This piece closes the lower end of a lifting tube and is what the lift ropes pull on. Twelve a year, one each.

The tube is Ø78 outside, with a true bore of Ø66.6, 15 deep. It has countersunk M4 holes at 40°, 160° and 280°, 7 above its end. Axis and tube end are the datum.

Two 2 mm ropes end below the piece in Ø7 ferrules, at radius 25.6 on 22.4° and 202.4°. Each comes with an M4 stud on its other end, which must be threaded through first. The ropes' other legs pass at the same radius on 177.6° and 357.6° and must run free. A Ø36 post passes through the middle, also without contact.

The ropes pull upward with 330 N together; one alone must hold it.

The pull is upward, so I let the piece push against the tube's end instead of hanging on screws. A Ø78 rim, 6 thick, lies under the tube. A spigot Ø66.52 and 14 long centres it in the bore, and three M4 screws only keep it there.

It is turned from 6061-T6 bar, and the holes are drilled in jigs. The Ø40 bore clears the post by 2 mm all round.

The pulling ropes have 4.5 mm holes: an M4 stud goes through, a Ø7 ferrule doesn't. If one rope carries all 330 N, its ferrule presses on 22.6 mm², which is 15 MPa. The free legs have 7 mm holes, 2.5 mm of air on each side of the rope. These holes still leave 2 mm of metal toward the bore.

The part in CadQuery (millimetres):

```python
"""Upper foot."""

import cadquery as cq

A_LINES = (40, 160, 280)
UPPER_D, UPPER_BORE = 78, 66
UPPER_SOCKET = UPPER_BORE + 0.6  # the tubes' ends are bored true
SLIP = 0.08  # play of a spigot in its socket
UPPER_RIM = 6
STAGE_SPIGOT = 14
STAGE_SCREW_UP = 7
UPPER_FOOT_BORE = 40
ROPE_SPAN = 50
ROPE_LINE = 10
ROPE_WAY_D = 7
SHEAVE_W = 7
SHEAVE_SPACER_L = 4
SHEAVE_Y = (SHEAVE_W + SHEAVE_SPACER_L) / 2
CLEARANCE = {3: 3.4, 4: 4.5, 5: 5.5, 6: 6.6, 8: 8.4, 12: 13.5}


def rope_points(side):
    """Where the two lift ropes hang: on side 1 they end under this piece, on side -1 their other legs pass through it."""
    x = side * ROPE_SPAN / 2
    return (
        cq.Workplane("XY")
        .transformed(rotate=(0, 0, ROPE_LINE))
        .pushPoints([(x, SHEAVE_Y), (-x, -SHEAVE_Y)])
    )


def make_upper_foot():
    """Hangs on the ropes' ferrules; their other legs and the post pass it freely. A Ø42 block on the post's top doesn't, so this piece goes on before it. z = 0 is its underside, and the tube's end lies at z = 6."""
    high = UPPER_RIM + STAGE_SPIGOT
    spigot_r = (UPPER_SOCKET - SLIP) / 2
    foot = (
        cq.Workplane("XY")
        .circle(UPPER_D / 2)
        .extrude(UPPER_RIM)
        .faces(">Z")
        .workplane()
        .circle(spigot_r)
        .extrude(STAGE_SPIGOT)
        .faces(">Z")
        .edges()
        .chamfer(0.5)
        .faces(">Z")
        .workplane()
        .hole(UPPER_FOOT_BORE)
    )
    foot = foot.cut(rope_points(-1).circle(ROPE_WAY_D / 2).extrude(high))
    foot = foot.cut(rope_points(1).circle(CLEARANCE[4] / 2).extrude(high))  # a rope's stud passes

    # a thread is drawn at its major diameter
    screw_hole = (
        cq.Workplane("YZ", origin=(spigot_r, 0, UPPER_RIM + STAGE_SCREW_UP))
        .circle(4 / 2)
        .extrude(-10)
    )
    for a in A_LINES:
        foot = foot.cut(screw_hole.rotate((0, 0, 0), (0, 0, 1), a))
    return foot


result = make_upper_foot()
```
